- Holds a stem in the centre of a waterway. Each robot has two in its inlet check valves and one in its nozzle.
- Check valve: sits in a 66.4 mm bore against a shoulder with a 56 mm opening. A 9.8 mm plastic stem slides through the centre, and an 18 mm spring stands on the face.
- Nozzle: sits in a 67 mm bore, in a space 10 mm long between two edges with 58 mm openings. An M10 stem with a 16 mm shoulder is clamped through the centre.
- Worst load: water on the nozzle's baffle pulls the stem with 1.7 kN at 8 bar, 3.4 kN at 16 bar.
- Flow: 20 L/s in each valve, 40 L/s in the nozzle.
- Fire water with grit; 600 a year.

Both places take the same 66 mm disc, so one piece serves all three. The nozzle's space fixes its thickness at 10 mm, and the nozzle also sets its strength.

Three arms, 7 mm wide, and the hub leave about 70% of the waterway open. At 8 bar each carries 567 N over the 18 mm from hub to supporting edge. Its section modulus is 7 × 10² / 6 = 117 mm³, so the stress is 87 MPa, and 175 MPa at 16 bar. Stainless 304 yields at about 205.

The hub is 22 mm across: wide enough for the 18 mm spring and the stem's 16 mm shoulder. Fillets of 4 mm ease the corners between hub and arms.

A flat shape is quickly laser-cut from plate. Only the 10 mm hole needs more care. It is reamed, since in the check valves a stem has to slide in it with 0.2 mm of play.

CAD program (CadQuery, mm):

```python
"""Check spider. Three arms hold a stem in the middle of the waterway."""

import math
import cadquery as cq

SPIDER, SPIDER_PLATE, SPIDER_BORE = 66, 10, 10

arm = (
    cq.Workplane("XY")
    .center(SPIDER / 4, 0)
    .rect(SPIDER / 2 + 2, 7)
    .extrude(SPIDER_PLATE)
)

spider = cq.Workplane("XY").circle(11).extrude(SPIDER_PLATE)
for angle in (0, 120, 240):
    spider = spider.union(arm.rotate((0, 0, 0), (0, 0, 1), angle))

spider = (
    spider.intersect(cq.Workplane("XY").circle(SPIDER / 2).extrude(SPIDER_PLATE))
    .edges("|Z")
    .filter(lambda e: math.hypot(e.Center().x, e.Center().y) < 12)
    .fillet(4)
)

spider = spider.cut(cq.Workplane("XY").circle(SPIDER_BORE / 2).extrude(SPIDER_PLATE))

result = spider
```
